An elbow frame has a 10 mm side plate on each side, and two pins cross it, one 250 mm below the other. On each side we want one part that stiffens the plate between the pins and gives the pins' end washers something to clamp.

Datum: the plate's outer face and the upper pin's axis. Each pin ends in a spigot of 24.98 mm that stands 13.5 mm out of the plate. The side plate alone locates the pins. The washers are 36 mm across and press with up to 35 kN. M10 holes are tapped through the plate 75 and 175 mm below the upper pin. Round both pins the plate ends at a radius of 55 mm.

Make 240 a year, for a damp workshop.

The washers must clamp this part and not the spigots, so it has to be thicker than 13.5 mm. Plate of 15 mm leaves 1.5 mm, and it more than doubles the thickness of the side plate that it lies on.

The outline is a straight bar, 60 mm wide, with round ends about both pins. It stays 25 mm inside the plate's edge.

The pin holes are 26 mm, about 1 mm larger than the spigots. The side plates locate the pins, and a close fit here would fight them. The washer still bears on a ring from 26 to 36 mm: 35,000 / 487 mm² ≈ 72 MPa, easy for S355.

Two 11 mm holes take the M10 screws. The piece is flat, so it is cut from plate and zinc plated.

CAD program (CadQuery, mm):

```python
"""Tie bar."""

import cadquery as cq

PIVOT_GAP = 250
CLEAR = {5: 5.5, 6: 6.6, 8: 9, 10: 11, 12: 13.5, 16: 17.5}  # clearance holes, ISO 273
SPIGOT_D = 25
TIE_W, TIE_T, TIE_SCREWS = 60, 15, (-75, -175)


def make_tie_bar():
    return (
        cq.Workplane("XY")
        .center(0, -PIVOT_GAP / 2)
        .slot2D(PIVOT_GAP + TIE_W, TIE_W, 90)
        .extrude(TIE_T)
        .cut(
            cq.Workplane("XY")
            .pushPoints([(0, 0), (0, -PIVOT_GAP)])
            .circle(SPIGOT_D / 2 + 0.5)  # clear of the pins, which the side plates locate
            .extrude(TIE_T)
        )
        .cut(
            cq.Workplane("XY")
            .pushPoints([(0, z) for z in TIE_SCREWS])
            .circle(CLEAR[10] / 2)
            .extrude(TIE_T)
        )
    )


result = make_tie_bar()
```
